- Carries the lid lock of a bench centrifuge under a steel plate; 4,000 a year.
- Datum: striker axis at the plate's underside; x left, y up, z rearward, mm.
- Plate: M3 screws at x 13, z 1 and x -16, z -3, into clinch nuts pressed into this part (4.2 holes).
- Striker, 6.5 diameter, enters from above and swings 1.5 forward as it leaves.
- Plunger, 6.5 diameter, same axis: top at y -13.5, rises 8. Its spring (8.2 outside, 6 N) seats at y -62.
- Mounting face for latch, solenoid and switch: z -10.5.
- Latch: M3 pivot at (-2.5, -40), swings 4.5° between stops. Edge at x -5.75 above the pivot, -7.6 below. Finger top at y -1.9; it takes 216 N upward.
- Latch spring, 7 x 15, along x, ends at (-16, -24).
- Solenoid: M3 at (-72, -79), (-52, -93).
- Switch: M3 at (-23.9, -113.6), (-34.2, -91.4), adjustable 1.5 each way along x.
- M4 stud hangs at x -90, z 14, from y -70 to -82.

Everything must keep its place relative to one axis, so one sheet carries it all: 1.5 mm DC01, laser-cut, with four bends to the same side at 1 mm inside radius.

The top flange lies against the plate. Its underside is at y -1.5, so a pulled latch finger can give by only 0.4 mm before it bears on the flange beside the striker's hole, with the plate behind it. That hole is 10 mm and sits 1 mm forward, for the striker's swing.

Two tabs with 6.6 mm holes guide the plunger. The lower one is the spring's seat. Both end at x -5.75, so the upper tab stops the latch when it is closed and the lower one stops its tail after 4.5 degrees.

The latch spring lies in a window and is held by a small tongue. Slots 6.2 mm long let the switch be set. A fourth flange goes between two nuts on the stud, so the long plate can't swing from its top screws.

The latch pivot's hole is 3.2 mm. An M3 thread measures up to 2.98 mm, so a 3.0 mm hole that the laser cuts 0.1 mm small would keep the screw out. At 3.2 mm the same error still leaves 0.12 mm of play.

CAD program (build123d, mm):

```python
"""Lock frame. X and Y are the brief's; Z = 0 is the sheet's front face, 12 mm forward of the striker's axis.

STRIKER_X, STRIKER_Y, COLLAR_X, BRACE and FRAME_SCREWS are measured from the rotor's axis, x rearward and y left.
"""

from build123d import *

BRACE = (-67, -21)
SHEET_T, BEND_R = 1.5, 1
STRIKER_X = -81
STRIKER_Y = 69
STRIKER_OUT = 12
COLLAR_X = STRIKER_X - 1
FLARE_D = 10
FRAME_SCREWS = [(-80, 82), (-84, 53)]
CLINCH_D = 4.2
PIVOT = (-2.5, -40)
LATCH_BACK = -16
GUIDE, SPRING_SEAT, TAB, BRACE_Y = -15.5, -62, 5.75, -75  # the plunger's two guide tabs are also the latch's stops
GUIDE_HOLE = 6.6
LATCH_SPRING_Y, LATCH_SPRING_L, LATCH_SPRING_D = -24, 15, 7
SOLENOID = (-62, -86)
SOLENOID_SCREWS = [(-10, 7), (10, -7)]
SWITCH = (-29, -102.5)
SWITCH_SCREWS = [(5.15, -11.1), (-5.15, 11.1)]


def bend(start, end, t=SHEET_T, r=BEND_R):
    """A square bend upward from the edge of a sheet that lies on Z = 0, left of the line."""
    way = Vector(end) - Vector(start)
    with BuildPart() as part:
        with BuildSketch(Plane((*start, t + r), x_dir=way.cross(Vector(0, 0, 1)), z_dir=-way)):
            Circle(t + r)
            Circle(r, mode=Mode.SUBTRACT)
            Rectangle(t + r, t + r, align=(Align.MIN, Align.MAX), mode=Mode.INTERSECT)
        extrude(amount=-way.length)
    return part.part


def across(y):
    """The sketch plane of a flange at height y of the lock."""
    return Plane.XZ.offset(-y)


root, back = SHEET_T + BEND_R, STRIKER_X - STRIKER_OUT
edge, left, window, brace = 9, -22, LATCH_BACK - LATCH_SPRING_L, BRACE[1] - STRIKER_Y
relief, foot, shelf = -TAB - 1.5, SPRING_SEAT + BEND_R, BRACE_Y - root
with BuildPart() as part:
    with BuildSketch():
        Polygon((edge, -root), (-45, -root), (-45, -72), (brace + 8, -72), (brace + 8, shelf - 1), (brace + 6, shelf - 1), (brace + 6, shelf),
                (brace - 6, shelf), (brace - 6, -99), (-42, -99), (-42, -119), (-12, -119), (relief, foot - 10), (relief, foot + 1), (-TAB, foot + 1),
                (-TAB, foot), (TAB, foot), (TAB, GUIDE - 18), (relief, GUIDE - 18), (relief, GUIDE + 2), (-TAB, GUIDE + 2), (-TAB, GUIDE + BEND_R),
                (TAB, GUIDE + BEND_R), (TAB, GUIDE + 2), (edge, GUIDE + 6), align=None)
        with Locations((window, LATCH_SPRING_Y)):
            Rectangle(LATCH_SPRING_L + 1, LATCH_SPRING_D + 1, align=(Align.MIN, Align.CENTER), mode=Mode.SUBTRACT)
            Rectangle(4, 3, align=(Align.MIN, Align.CENTER))
        with Locations(PIVOT):
            Circle(1.6, mode=Mode.SUBTRACT)  # passes M3 even when cut 0.1 small
        with Locations([Vector(SWITCH) + p for p in SWITCH_SCREWS]):  # the switch is set in slots
            SlotOverall(6.2, 3.2, mode=Mode.SUBTRACT)
        with Locations([Vector(SOLENOID) + p for p in SOLENOID_SCREWS]):
            Circle(1.7, mode=Mode.SUBTRACT)
    extrude(amount=SHEET_T)
    with BuildSketch(across(0)):
        Polygon((left, root), (edge, root), (edge, 5), (18.5, 8), (18.5, 18), (left + 5, 18), (left, 13), align=None)
        with Locations((0, COLLAR_X - back)):
            Circle(FLARE_D / 2, mode=Mode.SUBTRACT)
        with Locations([(y - STRIKER_Y, x - back) for x, y in FRAME_SCREWS]):
            Circle(CLINCH_D / 2, mode=Mode.SUBTRACT)
    for y in (GUIDE, SPRING_SEAT):
        with BuildSketch(across(y)):
            Polygon((-TAB, root), (TAB, root), (TAB, STRIKER_OUT + 5.5), (-TAB, STRIKER_OUT + 5.5), align=None)
            with Locations((0, STRIKER_OUT)):
                Circle(GUIDE_HOLE / 2, mode=Mode.SUBTRACT)
    with BuildSketch(across(BRACE_Y)):  # set between two nuts on the M4 stud
        Polygon((brace - 6, root), (brace + 6, root), (brace + 6, BRACE[0] - back + 6), (brace - 6, BRACE[0] - back + 6), align=None)
        with Locations((brace, BRACE[0] - back)):
            Circle(2.5, mode=Mode.SUBTRACT)
    extrude(amount=SHEET_T)
    add([bend((edge, -root), (left, -root)), bend((brace + 6, shelf), (brace - 6, shelf)), *[bend((-TAB, y + BEND_R), (TAB, y + BEND_R)) for y in (GUIDE, SPRING_SEAT)]])

result = part.part
```
